An electrical box of 1.5 mm sheet, with a mouth 547 x 197 mm inside, is closed by a screwed cover, also of 1.5 mm sheet. The bare edge can neither hold screws nor seal, so the mouth needs a frame that does both. The seal is 3 mm foam on the cover, to be pressed to 2 mm; the screws are M4 x 8. Units up to 150 x 84 mm and a 120 mm square fan must still pass through the mouth. Spray and rain strike the cover, which is taken off for service. Fifty frames a year are needed, and the cover's holes will follow this piece.

The frame is a flat ring that fits the mouth and is welded in flush with the rim. Its band is 20 mm wide, enough for the foam to lie on both sides of each screw, and leaves an opening of 507 x 157 mm for the units and the fan.

Ten M4 threads hold the cover, five along each long side at 131 mm, so that the thin sheet presses the foam evenly. The short sides have screws only near their corners, 176 mm apart, and are the places to watch for leaks.

At 3 mm thick, the frame gives an M4 screw four turns of thread. The screw passes 1.5 mm of cover and 2 mm of foam, then the whole frame. Clinch nuts in thinner sheet would add ten parts. I laser-cut it from S235 in one piece, so it has no corner joints to leak.

CAD program (OpenSCAD, mm):

```openscad
// Cover frame. Welded into the driver box's mouth, flush with its rim.

$fn = 96;

sides = [-1, 1];
sheet = 1.5;
base_size = [550, 200, 154];
cover_frame_w = 20;
cover_frame_t = 3;
cover_screws = [for (s = sides, k = [-2:2]) [131 * k, s * 88]];
thickness = cover_frame_t;
hole = 4;
corner_r = 4;

w = base_size[0] - 2 * sheet;
h = base_size[1] - 2 * sheet;

module rounded_rectangle(x, y, r) {
    offset(r = r)
        square([x - 2 * r, y - 2 * r], center = true);
}

linear_extrude(height = thickness)
    difference() {
        square([w, h], center = true);
        rounded_rectangle(w - 2 * cover_frame_w, h - 2 * cover_frame_w, corner_r);
        for (p = cover_screws)
            translate(p)
                circle(d = hole);
    }
```
